Behind a wheelchair rider's back cushion lies a flat panel, which also closes the backrest's shell. Three cross ribs behind it carry the main load. Positions in mm, (up the back, sideways) from the shell's lower edge and the middle:

- Shell: 394 long, 404 wide. It is fixed by 2.9 mm tapping screws at (108, ±178) and (228, ±178).
- Side arms with M5 threads: 70, 170 and 274 up, 192 to each side. The ribs, 30 wide, cross at the same heights.
- Two M5 button screws, heads 9.5 across, go in through the panel at (70, 0) and (274, 0) and seat on the ribs.
- A 10 thick headrest spine comes through the panel's plane from 365 upwards.
- The cushion spreads about 670 N over 350 × 340.
- 300 a year; every 100 g counts.

With ribs behind it, the panel only spreads the cushion's pressure, about 5.6 kPa. So 2 mm sheet in 5052-H32 is enough, laser-cut and left flat.

It is 384 × 402 mm with 20 mm corners, which keeps it 1 mm inside the shell at the sides. A 12 mm slot from the upper edge down to 362 lets the spine through with 1 mm at each side.

Six windows of 80 × 130 mm take out 38% of the sheet, or about 320 g. The foam bridges them, and their 25 mm corners leave no sharp notch. A 50 mm band stays down the middle and 46 mm at each edge, where all the screws sit.

The holes follow the screws: 5.5 mm for the arms, 3.4 for the shell, and 10.5 in the middle so that the two button heads pass through to the ribs.

The part in OpenSCAD (millimetres):

```openscad
// Back board.

$fn = 96;

RIGHT = -1;
LEFT = 1;
SHEET = 2;
SHELL_LONG = 394;
SHELL_W = 202;
BACK_ARM_W = 186;
BACK_ARM = 12;
SPINE = 10;
BOARD_SCREWS = [70, 170, 274];
SHELL_BLOCKS = [108, 228];
SHELL_BLOCK_W = 184;
SPINE_SCREWS = [BOARD_SCREWS[0], BOARD_SCREWS[2]];
SPINE_ACCESS = 10.5;
CLEAR_3 = 3.4;
CLEAR_5 = 5.5;

SPINE_SLOT = 362;
SHELL_SCREWS = [for (u = SHELL_BLOCKS, side = [RIGHT, LEFT]) [u, side * (SHELL_BLOCK_W - 6)]];

// A centred rectangle with rounded corners.
module oblong(long, wide, radius) {
    offset(r = radius)
        square([long - 2 * radius, wide - 2 * radius], center = true);
}

module holes(points, d) {
    for (p = points)
        translate(p) circle(d = d);
}

module back_board() {
    back = 8;
    front = SHELL_LONG - 2;
    slot = SPINE / 2 + 1;

    linear_extrude(SHEET)
        difference() {
            translate([(back + front) / 2, 0])
                oblong(front - back, 2 * (SHELL_W - 1), 20);

            // Spine slot, open at the front edge
            translate([front, 0])
                oblong(2 * (front - SPINE_SLOT), 2 * slot, 2);

            holes([for (u = BOARD_SCREWS, side = [RIGHT, LEFT])
                      [u, side * (BACK_ARM_W + BACK_ARM / 2)]], CLEAR_5);
            holes([for (u = SPINE_SCREWS) [u, 0]], SPINE_ACCESS);
            holes(SHELL_SCREWS, CLEAR_3);

            // Windows
            for (x = [-110, 0, 110], y = [-90, 90])
                translate([SHELL_LONG / 2 + x, y])
                    oblong(80, 130, 25);
        }
}

back_board();
```
